This cover closes one side of a pump housing, carries a taper roller bearing and lets a control arm out. Datum: the joint face, on the arm's axis; outward is positive.

- Housing: aluminium, bore 70.5 mm, with three 1/4-20 threads on an 88.6 mm circle.
- Bearing outer ring: 50.29 mm across, 10.67 wide, its back at −3.8. A ground shim, 2.5 thick and 50 across, lies behind it and sets the preload, so the ring must be free to slide.
- Arm: 20 mm across where it leaves, rocking 17° each way; lip seal 20 × 33 × 7.
- O-ring 66.34 × 2.62 against the housing's bore.
- Loads from the bearing: 17 kN across the axis and 5.9 kN outward.
- Oil inside at 2 bar, dust and water outside. It must come off again for service.
- 6,000 a year.

Two loads shape the cover. The 17 kN across the axis goes through a 70.45 spigot into the housing's bore, so the screws don't carry it. The land inboard of the O-ring groove is 4.8 mm long; alone it would see 17,000 / (70.45 × 4.8) = 50 N/mm². The three screws hold 5.9 kN of thrust and 0.8 kN of oil pressure, about 2.2 kN each.

Aluminium A356-T6 grows with the housing and stands these stresses. The blank is cast in a steel die with 2° of draft, then the spigot and bores are turned.

The bearing's bore is 50.33, so the ring slides with 0.04 mm, up to a shoulder that backs the shim. The seal sits in its own bore from the outside. The O-ring groove, 66.4 across, squeezes the cord by 22%. Three shallow notches between the screw ears take a lever to pull the cover off.

CAD program (CadQuery, mm):

```python
"""Arm cover."""

import math
import cadquery as cq


def polar(length, angle):
    return length * math.cos(math.radians(angle)), length * math.sin(math.radians(angle))


COVER_HOLE = 7.1
DRAFT = 2
DIE_STOCK = 1.5
SIDE_Y = 69
COVER_R = 44.3
EAR_R = 12.5
COVER_T = 7.5
COVER_SCREWS = [polar(COVER_R, a) for a in (0, 120, 240)]
PRY_NOTCH = (4, 15, 2.5)  # depth, length, height
SIDE_BORE, SPIGOT_D, SPIGOT_L, COVER_GROOVE = 70.5, 70.45, 17, (66.4, -7.2, 3.6)
CONE_Y, TAPER = 51, (26.99, 50.29, 14.22)  # taper roller bearing L44649/L44610
CUP_Z, SHIM_T = CONE_Y + TAPER[2] - SIDE_Y, 2.5
ARM_SEAL = (20, 33, 7)
SPIGOT = [(SPIGOT_D, 0), (SPIGOT_D, -12), (68, -14), (60, -SPIGOT_L)]
CUP_MOUTH = (TAPER[1] + 1, -SPIGOT_L)
CUP_SLIP = TAPER[1] + 0.04
ARM_COVER_BORE = [CUP_MOUTH, (CUP_SLIP, 1 - SPIGOT_L), (CUP_SLIP, CUP_Z + SHIM_T), (27, CUP_Z + SHIM_T)]
ARM_SEAL_BORE = [(27, COVER_T - ARM_SEAL[2]), (ARM_SEAL[1], COVER_T - ARM_SEAL[2]), (ARM_SEAL[1], COVER_T - 0.6), (ARM_SEAL[1] + 0.6, COVER_T)]


def spun(profile):
    """A turned profile, closed along its axis."""
    points = [(0, profile[0][1]), *((d / 2, z) for d, z in profile), (0, profile[-1][1])]
    return cq.Workplane("XZ").polyline(points).close().revolve(360, (0, 0, 0), (0, 1, 0))


def groove(inside, outside, start, width):
    return cq.Workplane("XY", origin=(0, 0, start)).circle(outside / 2).circle(inside / 2).extrude(width)


def cover_outline(grown=0):
    """The round cover with three ears, blended into it by fillets."""
    rim, ear, blend = COVER_R + grown, EAR_R + grown, 12 - grown

    # centre of a blend, seen from the cover's centre and from the ear's
    reach = rim + blend
    x = (reach**2 + COVER_R**2 - (ear + blend) ** 2) / (2 * COVER_R)
    y = math.sqrt(reach**2 - x**2)
    rim_angle = math.degrees(math.atan2(y, x))
    ear_angle = math.degrees(math.atan2(y, x - COVER_R))

    flat = cq.Workplane("XY", origin=(0, 0, -DIE_STOCK)).moveTo(*polar(rim, rim_angle - 120))
    for a, (ex, ey) in zip((0, 120, 240), COVER_SCREWS):
        (x0, y0), (x1, y1) = polar(ear, a - ear_angle), polar(ear, a + ear_angle)
        flat = (
            flat.threePointArc(polar(rim, a - 60), polar(rim, a - rim_angle))
            .tangentArcPoint((ex + x0, ey + y0), relative=False)
            .threePointArc(polar(COVER_R + ear, a), (ex + x1, ey + y1))
            .tangentArcPoint(polar(rim, a + rim_angle), relative=False)
        )
    return flat.close()


def pry_notch():
    depth, length, height = PRY_NOTCH
    flat = cq.Sketch().rect(2 * depth, length).vertices().fillet(2)
    return (
        cq.Workplane("XY", origin=(COVER_R, 0, -DIE_STOCK))
        .placeSketch(flat)
        .extrude(height + DIE_STOCK, taper=5)
    )


def cover_blank(spigot):
    cover = cover_outline(0.1).extrude(COVER_T + DIE_STOCK, taper=DRAFT)
    cover = cover.faces(">Z").edges().fillet(1.2)
    for a in (60, 180, 300):
        cover = cover.cut(pry_notch().rotate((0, 0, 0), (0, 0, 1), a))
    # the die stock is faced off
    cover = cover.cut(cq.Workplane("XY").circle(1.5 * COVER_R).extrude(-2))
    return cover.union(spun(spigot))


bore = ARM_COVER_BORE + ARM_SEAL_BORE
screws = cq.Workplane("XY").pushPoints(COVER_SCREWS).circle(COVER_HOLE / 2).extrude(1.5 * COVER_T, both=True)

result = (
    cover_blank([(SPIGOT_D, 1), *SPIGOT[1:]])
    .cut(groove(COVER_GROOVE[0], SIDE_BORE, *COVER_GROOVE[1:]))
    .cut(spun(bore))
    .cut(screws)
)
```
